Light from a small board of coloured diodes has to leave a drone's lamp housing through a window that withstands hose jets, stones and -30 to 50 °C. Take the housing's ledge as z = 0, with z pointing out. The ledge is 1.8 mm thick with a 27 mm hole, and round it rises a seat 34.2 mm across and 3 mm deep. The board lies against the back of the ledge, and two 2.2 mm tapping screws, 6.5 mm long, come through its 1.6 mm thickness at 10.5 mm either side of the axis. A soft silicone O-ring, 30 mm inside with a 1.5 mm cord, must seal window to ledge using those two screws alone. The lamp should be seen from well off its axis. 1,500 a year.

Polycarbonate is clear and tough enough for stones, and one moulding can hold window, seal seat and screw bosses. The window is 2 mm thick and its front stands 5 mm from the ledge.

A foot of 30 mm diameter rests on the ledge, and the O-ring lies round it under a 34 mm flange. The flange stops 1.15 mm above the ledge, so the 1.5 mm cord is squeezed by 0.35 mm. The foot meets plastic at that point, so the screws cannot crush the ring further.

Two bosses reach down into the ledge's hole and end at z = -1.6, 0.2 mm clear of the board. At the ledge's full thickness of 1.8 mm, a boss moulded 0.1 mm too long would meet the board first, hold the foot off the ledge and leave the ring only 0.25 mm of squeeze. With the gap, the screws draw the foot down even then. Their holes are blind, so the screws open no path for water. V-grooves 0.5 mm deep at 4 mm pitch cross the front both ways and spread the light sideways. One side of the flange is cut flat at 16.4 mm from the axis, so that the gate's scar cannot jam in the round seat.

The part in build123d (millimetres):

```python
"""Lamp lens. Its axis is z, and z = 0 bears on the housing's ledge."""

from build123d import *

LENS_D, LENS_FRONT, LENS_WALL, LENS_STEP_D, FACET, FACET_DEPTH = 34, 65.5, 2, 30, 4, 0.5
LEDGE_BACK, LEDGE_FRONT, LEDGE_D, ORING_ROOM, GATE_FLAT = 58.7, 60.5, 27, 1.15, 16.4
LAMP_SCREW_R, BOSS_GAP = 10.5, 0.2  # the bosses end clear of the board, so that the screws draw the foot down
MIN = Align.MIN
MID = Align.CENTER
UP = (MID, MID, MIN)


def shape(points, radius=0, plane=Plane.XY):
    """A face through points, with its corners rounded; its normal is the plane's."""
    area = sum(a[0] * b[1] - a[1] * b[0] for a, b in zip(points, [*points[1:], points[0]]))
    with BuildSketch(plane) as sketch:
        Polygon(*(points if area > 0 else points[::-1]), align=None)
        if radius:
            fillet(sketch.vertices(), radius)
    return sketch.sketch


def turned(profile):
    """A solid of revolution about z, from (radius, z) corners."""
    with BuildPart() as solid:
        revolve(shape(profile, plane=Plane.XZ), Axis.Z)
    return solid.part


top, inner, lean = LENS_FRONT - LEDGE_FRONT, LEDGE_D / 2 - 0.2, 0.06
with BuildPart() as lens:
    add(turned([(inner, 0), (LENS_STEP_D / 2, 0), (LENS_STEP_D / 2, ORING_ROOM), (LENS_D / 2, ORING_ROOM), (LENS_D / 2 - lean, top - 1.6), (LENS_D / 2 - 1.2, top),
                (0, top), (0, top - LENS_WALL), (inner - lean, top - LENS_WALL)]))
    with Locations(*[(y, 0, LEDGE_BACK - LEDGE_FRONT + BOSS_GAP) for y in (-LAMP_SCREW_R, LAMP_SCREW_R)]):  # bosses
        Cone(2.1, 2.2, top + 0.5 - BOSS_GAP, align=UP)
        Cone(0.93, 0.87, 5.4 - BOSS_GAP, align=UP, mode=Mode.SUBTRACT)
    extrude(shape([(GATE_FLAT, ORING_ROOM), (LENS_D, ORING_ROOM), (LENS_D, top), (GATE_FLAT - 2 * lean, top)], plane=Plane.XZ), LENS_D, both=True, mode=Mode.SUBTRACT)  # room for the gate's scar
    for plane in (Plane.XZ, Plane.YZ):  # prisms that spread the light
        for k in range(-3, 4):
            extrude(shape([(k * FACET, top - FACET_DEPTH), (k * FACET + 1.6, top + FACET_DEPTH), (k * FACET - 1.6, top + FACET_DEPTH)], plane=plane), LENS_D, both=True, mode=Mode.SUBTRACT)

result = lens.part
```
